A dust bag sits in a suction box under a hinged lid. This seal goes under the lid and closes on the box's rim. Sizes are centred on the box.

- The rim ends in a bead 1.2 mm wide, 160 × 128 mm outside, with 20 mm corner radii.
- With the lid shut, the lid's flat underside is 2 mm above the bead.
- Ribs on the lid fill the middle, 136 × 104 mm. A post comes no nearer than 81 mm in front of the centre.
- The box is up to 20 kPa below the room's pressure.
- The lid is held shut only by its weight and a small magnet, so the seal must close with little force.
- The hinge lets the lid sit up to 1 mm off centre.
- It is opened at each bag change, in dusty air.
- 50,000 a year.

A weak magnet can only shut a soft seal on a narrow edge, so I use 3 mm foam and let the 1.2 mm bead sink 1 mm into it. Once the motor runs, suction pulls the lid down and tightens the joint.

The ring is 170 × 138 mm outside and 154 × 122 mm inside, 8 mm wide all round. The bead meets it about 2 mm from the inner edge and nearly 5 mm from the outer one. A lid that sits 1 mm off centre therefore still seals. The inner edge stays 9 mm clear of the lid's ribs, and the width gives the glue a good footing on the lid.

The corners follow the bead's, with radii of 25 mm outside and 17 mm inside. It is die cut from sheet in one closed ring, so there is no butt joint to leak.

The part in FreeCAD (millimetres):

```python
"""Lid seal. The box's centre lies at x = -24, y = 0; z runs up from the face that meets the bead."""

import math

import FreeCAD as App
import Part
from FreeCAD import Vector

BAG_BOX = (-106, 58, -66, 66)


def rect(x0, x1, y0, y1, r):
    """A rectangular face, its corners rounded by r."""
    centres = [(x1 - r, y1 - r), (x0 + r, y1 - r), (x0 + r, y0 + r), (x1 - r, y0 + r)]
    arcs = [
        Part.ArcOfCircle(Part.Circle(Vector(x, y, 0), Vector(0, 0, 1), r), i * math.pi / 2, (i + 1) * math.pi / 2)
        for i, (x, y) in enumerate(centres)
    ]
    edges = []
    for arc, following in zip(arcs, arcs[1:] + arcs[:1]):
        edges += [arc.toShape(), Part.LineSegment(arc.EndPoint, following.StartPoint).toShape()]
    return Part.Face(Part.Wire(edges))


def box_plan(grown=0.0):
    x0, x1, y0, y1 = BAG_BOX
    return rect(x0 - grown, x1 + grown, y0 - grown, y1 + grown, 22 + grown)


height = Vector(0, 0, 3)
result = box_plan(3).extrude(height).cut(box_plan(-5).extrude(height))
Part.show(result)
```
